This is the conductor of an induction motor's outer rotor, and also the spacer between the motor's two covers.

Datum: the underside of the steel stack.

- Stack: 9.5 mm high, 153.6 mm bore, with 59 holes of 3.8 mm on a 79.2 mm radius, stepping 0.5° round the motor's axis from sheet to sheet, 9° in all, and 12 straight holes of 3.6 mm on 83.5 mm.
- Four of the straight holes, at 90°, take M3 studs that clamp the covers. Each stud has a 4.5 × 1 mm flange at its lower end.
- The lower cover's floor is 4 mm below the datum, with a 3 mm inside corner against an 89.2 mm radius wall.
- The upper cover's underside is 19.5 mm above it. Screws end 2.8 mm below that cover, on an 80 mm radius.
- Stay clear of the bore.
- 100,000 a year, running hot.

Bars, end rings and spacers become one piece when aluminium is die cast straight through the stack. The alloy is A380, which casts well but conducts less than pure aluminium, so the motor slips more.

The 59 slanted bars join two end rings, 10.4 mm wide and 4 mm high. The lower ring fills the space to the cover's floor; its edges are rounded by 1 mm, because a sharp one would ride on the cover's corner. The upper ring stays well below the screw ends.

Four 7.4 mm bosses rise 10 mm from the stack to the upper cover. The studs therefore clamp on solid metal. Their holes widen at the lower end for the flange. The eight straight holes without studs fill with metal.

Rings have 3° of draft. Bore, outside and bosses are skimmed in one chucking after casting.

The model, in CadQuery:

```python
"""Rotor cage."""

import math
import cadquery as cq

MOTOR_Z = 343
MOTOR_TOP = 390
LEDGE_H = 21
LOWER_T, UPPER_T = 1, 1.5
STACK_Z = 369
SHEETS = 19
SHEET_T = 0.5
STACK_H = SHEETS * SHEET_T
BARS = 59
BAR_R = 79.2
ROTOR_HOLES = 12
SHEET_TURN = 360 / ROTOR_HOLES
SKEW_STEP = math.remainder(SHEET_TURN, 360 / BARS)
BAR_CORE_D, BAR_BOW = 3.1, 0.14  # a bar is drawn straight and smooth, without the metal in the sheets' steps
RING_R, RING_W, RING_H = 82.3, 10.4, STACK_Z - MOTOR_Z - LEDGE_H - LOWER_T
STUDS = 4
STUD_R = 83.5
STUD_HOLE = 3.6
BOSS_D, BOSS_H, CAGE_DRAFT = 7.4, MOTOR_TOP - UPPER_T - STACK_Z - STACK_H, 3


def polar(radius, angle):
    """The x and y of a point at an angle in degrees."""
    return radius * math.cos(math.radians(angle)), radius * math.sin(math.radians(angle))


ROTOR_HOLE_PLACES = [polar(STUD_R, i * SHEET_TURN) for i in range(ROTOR_HOLES)]
STUD_PLACES = ROTOR_HOLE_PLACES[::ROTOR_HOLES // STUDS]


def cage_ends(stock=0):
    """End rings and stud bosses; the origin is the stack's underside."""
    inner, outer = RING_R - RING_W / 2, RING_R + RING_W / 2
    inset = RING_H * math.tan(math.radians(CAGE_DRAFT))
    rings = (
        cq.Workplane("XZ")
        .polyline([
            (inner, STACK_H),
            (outer, STACK_H),
            (outer - inset, STACK_H + RING_H),
            (inner + inset, STACK_H + RING_H),
        ])
        .close()
        .polyline([(inner, 0), (outer, 0), (outer - inset, -RING_H), (inner + inset, -RING_H)])
        .close()
        .revolve(360, (0, 0, 0), (0, 1, 0))
        .edges("<Z")
        .fillet(1)
    )
    top = cq.Vector(0, 0, STACK_H)
    boss = cq.Solid.makeCone(BOSS_D / 2, BOSS_D / 2 - 0.2, BOSS_H + stock, top)
    hole = cq.Solid.makeCone(STUD_HOLE / 2, STUD_HOLE / 2 + 0.2, BOSS_H + stock, top)
    # room for the stud's flange
    flange = cq.Solid.makeCone(STUD_HOLE / 2 + 0.8, STUD_HOLE / 2, RING_H, cq.Vector(0, 0, -RING_H))
    studs = cq.Workplane("XY").pushPoints(STUD_PLACES)
    return (
        rings
        .union(studs.eachpoint(boss))
        .cut(studs.eachpoint(hole))
        .cut(studs.eachpoint(flange))
    )


def cage_bars():
    """The metal that fills the stack: skewed bars, and pins in the holes that take no stud."""
    foot, head = (
        cq.Vector(*polar(BAR_R + BAR_BOW, (i - 0.5) * SKEW_STEP), i * SHEET_T) for i in (0, SHEETS)
    )
    profile = cq.Wire.makeCircle(BAR_CORE_D / 2, foot, cq.Vector(0, 0, 1))
    bar = cq.Solid.extrudeLinear(profile, [], head - foot)
    bars = cq.Workplane("XY").polarArray(0, 0, 360, BARS).eachpoint(bar)
    pins = (
        cq.Workplane("XY")
        .pushPoints([place for place in ROTOR_HOLE_PLACES if place not in STUD_PLACES])
        .circle(STUD_HOLE / 2)
        .extrude(STACK_H)
    )
    return bars.add(pins)


result = cage_ends().union(cage_bars())
```
